Job: close the end of a mobile robot's base just above the open slot through which its safety scanners look, and form that slot's ceiling. Front and rear take the same part, so 60 are needed a year.

Heights are from the floor and depths from the outer face, in mm:
- The slot's ceiling is at 167.
- At the slot's back, a fixed wall 73 deep rises to 175. It runs 235 either side of the middle; from 238 the corners' walls, equally high, lead further inward at 45°. Dust and light should not pass between wall and ceiling, yet the cover must come off straight outward.
- The cover above begins at 235.
- Corner covers begin 275 either side of the middle.
- Two brackets, 1.5 deep, have M4 threads at ±235, at height 222.

It carries only itself and an occasional knock from a foot. Technicians handle it bare-handed.

An angle with one bend and an ear at each end of its ledge meets the list: a face from 167 to 234 mm high, and a ledge that runs 71 mm inward as the slot's ceiling. The ledge stops 2 mm short of the fixed wall. Because that wall rises 8 mm above the ceiling, the gap is covered from behind, and the part still pulls straight out.

A plain ledge would do for 235 mm either side of the middle. Over the last 36 mm at each end the wall leads away at 45°, so if the ledge stayed 71 mm deep, the gap would widen to 39 mm and let dust and light through. Each end of the ledge therefore has a triangular ear, from 71 mm deep at 238 mm from the middle to 107 mm deep at 274 mm, with its sharp point rounded to a 1 mm radius, since hands grip it. It keeps the gap at about 2 mm along the slanted wall, and still pulls straight out.

It is laser-cut from 1.52 mm DC01 steel and folded with an inside radius equal to the sheet. The deep ledge stiffens the 548 mm long face, so two M4 screws at the brackets are enough. Each end stops 1 mm before the corner cover, and the top 1 mm below the cover above.

The cut edges are broken by 0.3 mm on both faces, since hands grip them. The part is symmetrical about its middle and fits both ends of the robot.

The part in CadQuery (millimetres):

```python
"""Lower end cover."""

import cadquery as cq

T_COVER = 1.52
EDGE_BREAK = 0.3
SLOT_HIGH = 167
BASE_SEAM = 234
SLOT_DEEP = 73
END_COVER_HALF = 274
EAR_X = 238  # from here the corners' walls lead further inward at 45 degrees
EAR_R = 1  # on the ears' points, which a hand meets
END_SCREW_X = 235
END_SCREW_LOW_Z = 222
CLEAR = {3: 3.4, 4: 4.5, 5: 5.5, 6: 6.6, 8: 9}
BOTH = (1, -1)

LOWER_END_SCREWS = [(s * END_SCREW_X, END_SCREW_LOW_Z) for s in BOTH]


def is_cut_edge(edge):
    """The long edges left by the laser, without those across the sheet's thickness and the bend's tangent lines."""
    across = abs(edge.Length() - T_COVER) < 0.001
    bend_line = edge.Length() > 2 * EAR_X + 1 and edge.Center().z < BASE_SEAM - 1
    return not across and not bend_line


deep = SLOT_DEEP - 2
tip = deep + END_COVER_HALF - EAR_X
bend = 2 * T_COVER  # outside radius; the inside one is the sheet's thickness

cover = (
    cq.Workplane("YZ")
    .moveTo(0, BASE_SEAM)
    .lineTo(0, SLOT_HIGH + bend)
    .tangentArcPoint((bend, SLOT_HIGH), relative=False)
    .lineTo(deep, SLOT_HIGH)
    .lineTo(deep, SLOT_HIGH + T_COVER)
    .lineTo(bend, SLOT_HIGH + T_COVER)
    .tangentArcPoint((T_COVER, SLOT_HIGH + bend), relative=False)
    .lineTo(T_COVER, BASE_SEAM)
    .close()
    .extrude(END_COVER_HALF, both=True)
)

# an ear at each end of the ledge follows the slanted wall; the strip between them lies within the ledge
ears = (
    cq.Workplane("XY", origin=(0, 0, SLOT_HIGH))
    .polyline([
        (-END_COVER_HALF, deep / 2),
        (END_COVER_HALF, deep / 2),
        (END_COVER_HALF, tip),
        (EAR_X, deep),
        (-EAR_X, deep),
        (-END_COVER_HALF, tip),
    ])
    .close()
    .extrude(T_COVER)
    .edges("|Z")
    .edges(">Y")
    .fillet(EAR_R)
)
cover = cover.union(ears)

# Brushed onto the cut edges of a folded cover, on both faces; round holes stay square.
cover = cover.edges().filter(is_cut_edge).chamfer(EDGE_BREAK)

screw_holes = cq.Workplane("XZ").pushPoints(LOWER_END_SCREWS).circle(CLEAR[4] / 2).extrude(-T_COVER)

result = cover.cut(screw_holes)
```
